The keypad of a laboratory pump has an embossed overlay with holes for four 2 mm lamps and an 89 x 48 mm display window. A layer below must keep splashes and ethanol out of those holes without hiding the light. Millimetres from the keypad's middle, x right, y up.

Lamps: (-105.5, 24) and (-104/-83/-62, -16.5). Window: (6.5, 0). Keys: twelve at 16 x 14 pitch around (83.5, 0), five in a cross at 16.5 x 13 pitch around (-74.5, 7), three at (-95.5/-74.5/-53.5, -20.5), each 14 x 7.5 with round ends.

The layer is bonded to the overlay above, and below to the display's pane and a 0.2 mm spacer on the key board. The keys are embossed 0.45 high and should just touch dome actuators that end 0.825 above the board. They travel 0.3 and must press lightly. The recess is free over x ±113.3 and y -34.3 to 32.9. We need 1,200 a year.

Two demands pull apart here: the film must be closed over lamps and window, yet leave the keys free. So I keep it whole around the lights and cut it away at the keys.

Clear polyester, PET, lets the light through and stands ethanol. The stack sets its room: 0.825 - 0.2 - 0.45 = 0.175 mm, so that each key rests on its actuator. But this must hold the adhesive too. If the film alone filled it, then with bond lines of 0.05 mm above and below, the keys would stand 0.1 mm clear of their actuators. So the film is 0.175 - 2 x 0.05 = 0.075 mm thick. The spacer's 0.2 mm must likewise include its own bond to the board, so I ask its designer for a 0.15 mm sheet on a 0.05 mm bond.

The number keys share one opening of 48 x 58 mm and the cross one of 49 x 40 mm. Over these the overlay lies unbonded, so it flexes easily, and air pushed out by one key moves to its neighbours. The lower three keys stand close to lamps. They get round 13 mm openings, joined by a 10 mm channel that passes below the lamps and leaves at least 1.8 mm of film around each lamp hole. These keys are 14 mm wide, though, so with round openings alone the film would still reach up to 0.5 mm under their upper ends. So each opening also takes in the key's own 14 x 7.5 mm outline, which leaves 1.85 mm of film beside the lamp hole.

The outline is 226 x 66.3 mm, just inside the recess. The film is die-cut.

The part in FreeCAD (millimetres):

```python
"""Seal film. Clear, and unbroken over lamps and display. Over each field of keys the overlay lies free, so that it flexes lightly and the keys share their air."""

import FreeCAD as App
import Part
from FreeCAD import Vector

PAD_W = 226
PAD_H = 68
RECESS = 1.7
SEAL_T = 0.075  # with a bond line of 0.05 on each face it fills the stack's 0.175
KEY_SPAN = 16
RUN_SPAN = 13
CROSS_X, CROSS_Y, RUN_Y, RUN_PITCH, DIGITS_X = -74.5, 7, -20.5, 21, 83.5
ARROWS_APART, DIGITS_APART = (16.5, 13), (16, 14)
RUN_KEYS = [(CROSS_X + i * RUN_PITCH, RUN_Y, 14, 7.5) for i in (-1, 0, 1)]  # x, y, width, height


def rounded_plate(x, y, width, height, radius):
    """Plate of the film's thickness, centred on x, y, with rounded corners."""
    box = Part.makeBox(width, height, SEAL_T, Vector(x - width / 2, y - height / 2, 0))
    corners = [e for e in box.Edges if e.BoundBox.ZLength > SEAL_T / 2]
    return box.makeFillet(radius, corners)


film = rounded_plate(0, -RECESS / 2, PAD_W, PAD_H - RECESS, 1)
film = film.cut(rounded_plate(DIGITS_X, 0, 2 * DIGITS_APART[0] + KEY_SPAN, 3 * DIGITS_APART[1] + KEY_SPAN, 4))
film = film.cut(rounded_plate(CROSS_X, CROSS_Y, 2 * ARROWS_APART[0] + KEY_SPAN, 2 * ARROWS_APART[1] + KEY_SPAN - 2, 4))
for x, y, width, height in RUN_KEYS:
    film = film.cut(Part.makeCylinder(RUN_SPAN / 2, SEAL_T, Vector(x, y, 0)))
    for side in (-1, 1):  # the key's round ends reach past that circle
        film = film.cut(Part.makeCylinder(height / 2, SEAL_T, Vector(x + side * (width - height) / 2, y, 0)))
film = film.cut(rounded_plate(CROSS_X, RUN_Y - 4.5, 2 * RUN_PITCH + KEY_SPAN, 10, 3))  # passes below the lamps

result = film.removeSplitter()
Part.show(result)
```
